Three infrared lamps inside a robot vacuum's charging dock guide the robot home through the tower's front, which must let their light out, hide the electronics and survive the robot's knocks at 0.3 m/s; 200,000 are needed a year. With heights from the floor and depths from the tower's front, the tower is 130 mm wide with 17 mm corners and walls that lean in by 0.6 degrees, and its opening wraps the front and both sides from 12 to 89 mm high and back to 26 mm, with 3 mm corners at the rear ends. Below, the base has a lip about 1.4 mm thick that rises from a floor at 7 mm; above, the shell is recessed to 1.3 mm thick up to a roof at 91.2 mm; and a circuit board's edge lies 6 mm deep at a height of 55 mm.

Dark polycarbonate passes infrared, looks black and takes knocks. The window is one U-shaped moulding, because a flat pane would need frames at both rounded corners. Its outer face continues the tower's lean, so it sits flush.

The visible part is 3 mm thick, which leaves 2.4 mm to the circuit board. Along the top and bottom the outer half of the thickness steps back and leaves tongues about 1.5 mm thick. The upper one reaches 2 mm up behind the shell's edge, and the lower one goes 5 mm down behind the base's lip to the floor. Once the shell is on, both are trapped, so the window needs neither screws nor glue that would show.

Gaps of 0.1 mm above and below and 0.15 mm at the ends keep the joints fine. The mould is polished for clear light and parts at the step above the lower tongue.

CAD program (build123d, mm):

```python
"""Dock window. z = 0 is the floor; the tower's front is at y = 178, and depths run from there along +y."""

from math import radians, tan
from build123d import *

DRAFT = 0.6
WALL = 2.2
DOCK_X = 65
DOCK_Y = (178, 234)
DOCK_H = 93.4
DOCK_R = 17
DOCK_FLOOR = 7
DOCK_WINDOW_Z = (12, 89)
DOCK_WINDOW_END = 204
DOCK_WINDOW_R = 3


def poly(*points):
    """A face through the points; a third number rounds that corner."""
    turn = sum(a[0] * b[1] - a[1] * b[0] for a, b in zip(points, points[1:] + points[:1]))
    face = Face(Wire.make_polygon([(p[0], p[1], 0) for p in (points if turn > 0 else points[::-1])]))
    for x, y, radius in (p for p in points if len(p) > 2 and p[2]):
        face = face.fillet_2d(radius, [face.vertices().sort_by_distance((x, y, 0))[0]])
    return face


def rect(x0, x1, y0, y1, r=0):
    return poly((x0, y0, r), (x1, y0, r), (x1, y1, r), (x0, y1, r))


def disc(x, y, d):
    return Face(Wire.make_circle(d / 2, Plane((x, y, 0))))


def each(things):
    """Faces or solids, one by one, from a shape or from nested lists of shapes."""
    if isinstance(things, (list, tuple)):
        return [one for thing in things for one in each(thing)]
    return list(things.solids() or things.faces())


def one(things):
    things = each(things)
    return things[0] if len(things) == 1 else Compound(things)


def less(shape, *others):
    return one([part.cut(*each(others)) for part in each(shape)])


def prism(outline, z0, z1, draft=None, on=Plane.XY):
    """Solids that have the outline at z0 and narrow toward z1. Walls to 3 high go without draft."""
    draft = DRAFT * (abs(z1 - z0) > 3.001) if draft is None else draft
    solids = []
    for face in each(outline):
        solid = Solid.extrude(Pos(0, 0, z0) * face, (0, 0, z1 - z0))
        if draft:
            sides = [f for f in solid.faces() if f.bounding_box().size.Z > abs(z1 - z0) / 2]
            solid = solid.draft(sides, Plane((0, 0, z0), z_dir=(0, 0, z1 - z0)), draft)
        solids.append(on.location * solid)
    return one(solids)


def pad(outline, z0, z1, draft=None, on=Plane.XY):
    add(each(prism(outline, z0, z1, draft, on)))


def remove(*solids):
    add(each(solids), mode=Mode.SUBTRACT)


def lean(height):
    return height * tan(radians(DRAFT))


def dock_plan(inset=0):
    return rect(inset - DOCK_X, DOCK_X - inset, DOCK_Y[0] + inset, DOCK_Y[1] - inset, DOCK_R - inset)


def dock_body(inset, z0, z1):
    return prism(dock_plan(inset + lean(z0)), z0, z1, DRAFT)


def dock_front(top, less_by=0):
    """Ahead of the window's ends."""
    return prism(rect(-90, 90, 150, DOCK_WINDOW_END - less_by), DOCK_FLOOR, top)


def window_corner(end, gap=0):
    """What rounds the window's lower (0) or upper (1) corners."""
    y, z, r = DOCK_WINDOW_END - lean(DOCK_WINDOW_Z[end] - DOCK_FLOOR), DOCK_WINDOW_Z[end], DOCK_WINDOW_R
    centre = z - r if end else z + r
    corner = less(rect(y - r, y + 0.4, centre, z + (0.4 if end else -0.4)), disc(y - r, centre, 2 * (r - gap)))
    return prism(corner, -DOCK_X - 2, DOCK_X + 2, 0, Plane.YZ)


with BuildPart() as window:
    add(less(dock_body(0, DOCK_WINDOW_Z[0] + 0.1, DOCK_WINDOW_Z[1] - 0.1), window_corner(0, 0.1), window_corner(1, 0.1)))
    add(dock_body(1.45, DOCK_WINDOW_Z[0] + DOCK_WINDOW_R, DOCK_H - WALL - 0.1))
    pad(dock_plan(1.6), DOCK_WINDOW_Z[0] + DOCK_WINDOW_R, DOCK_FLOOR)
    remove(dock_body(3, DOCK_FLOOR, DOCK_H))
    add(dock_front(DOCK_H, 0.15), mode=Mode.INTERSECT)

result = window.part
```
